In a motor stator with twelve separately wound teeth, each tooth needs insulation between its steel and its coil, and between that coil and the next phase; one piece serves one side of a tooth, which makes 120,000 a year. The tooth's stem is 3.2 mm wide and runs from its shoe, 13.4 mm from the motor's axis, to its yoke at 20.8 mm, with 0.5 mm root radii, and the stack is 50.75 mm long. The coil fills the slot from 13.9 to 20.3 mm and stops 0.425 mm short of the slot's middle plane, 15° from the tooth's, where the next tooth's insulation begins; plastic caps on the stack's ends, 3 mm high over the stem, continue its flanks straight for 2.2 mm and then round off by 0.8 mm. The drive supplies 460 V, and the winding may reach 140 °C.

Every tenth of a millimetre here is taken from the copper, so the liner is aramid paper only 0.18 mm thick, good for 220 °C. It is cut on a steel-rule die and creased hot along four straight folds, which is quick at 120,000 a year.

- The paper lines shoe, stem and yoke, then folds back over the finished coil as two flaps. One piece thus insulates against both steel and neighbour.
- The flap from the yoke reaches across the whole coil. The one from the shoe lies under it and laps it by 2.5 mm, so no straight gap is left.
- Both flaps fit in the 0.425 mm beside the slot's middle plane: two layers take 0.36 mm.
- With the next tooth's liner, at least two layers part the phases, and four at the lap.
- At 55.15 mm long, it stands 2.2 mm out of the stack at each end and laps the caps, which covers the steel's edge.

CAD program (build123d, mm):

```python
"""Slot liner. Drawn as it lies after winding, when the flaps have been folded over the coil along their creases: they part it from the next phase."""

from math import cos, radians, tan
from build123d import *

core_draft = 2
teeth, layers, sheet_t, sheet_coat = 12, 141, 0.35, 0.01  # thin sheet for 467 Hz at full speed
tooth_angle, sheet_pitch = 360 / teeth, sheet_t + sheet_coat
stack_l = layers * sheet_pitch - sheet_coat
tooth_w = 3.2
shoe_x = 13.4
yoke_x = 20.8
slot_r = 0.5
liner_t, liner_lap, flap_lap, flap_play, flap_r = 0.18, 2.2, 2.5, 0.02, 0.2
liner_l = stack_l + 2 * liner_lap
coil_x0 = shoe_x + slot_r


def slope(length, angle=core_draft):
    return length * tan(radians(angle))


def liner_path():
    """Corners of the liner's outer face, from the edge of the inner flap round the tooth's side to the edge of the outer flap, and each fold's inner radius."""
    half, flank = tooth_angle / 2, tooth_w / 2
    inner, outer = [lambda x, gap=gap: (x, slope(x, half) - gap / cos(radians(half))) for gap in (liner_t + 2 * flap_play, flap_play)]
    return ([inner(coil_x0 + flap_lap), inner(shoe_x), (shoe_x, flank), (yoke_x, flank), outer(yoke_x), outer(coil_x0)],
            [flap_r, slot_r - liner_t, slot_r - liner_t, flap_r])


corners, radii = liner_path()
outside = [Vector(corner) for corner in corners]
normals = [(b - a).normalized().rotate(Axis.Z, 90) for a, b in zip(outside, outside[1:])]
inside = [corner + (m + n) * liner_t / (1 + m.dot(n)) for corner, m, n in zip(outside, [normals[0], *normals], [*normals, normals[-1]])]
with BuildPart() as liner:
    with BuildSketch():
        with BuildLine():
            FilletPolyline(*outside, radius=[r + liner_t for r in radii])
            FilletPolyline(*inside, radius=radii)
            for end in (0, -1):
                Line(outside[end], inside[end])
        make_face()
    extrude(amount=liner_l / 2, both=True)

result = liner.part
```
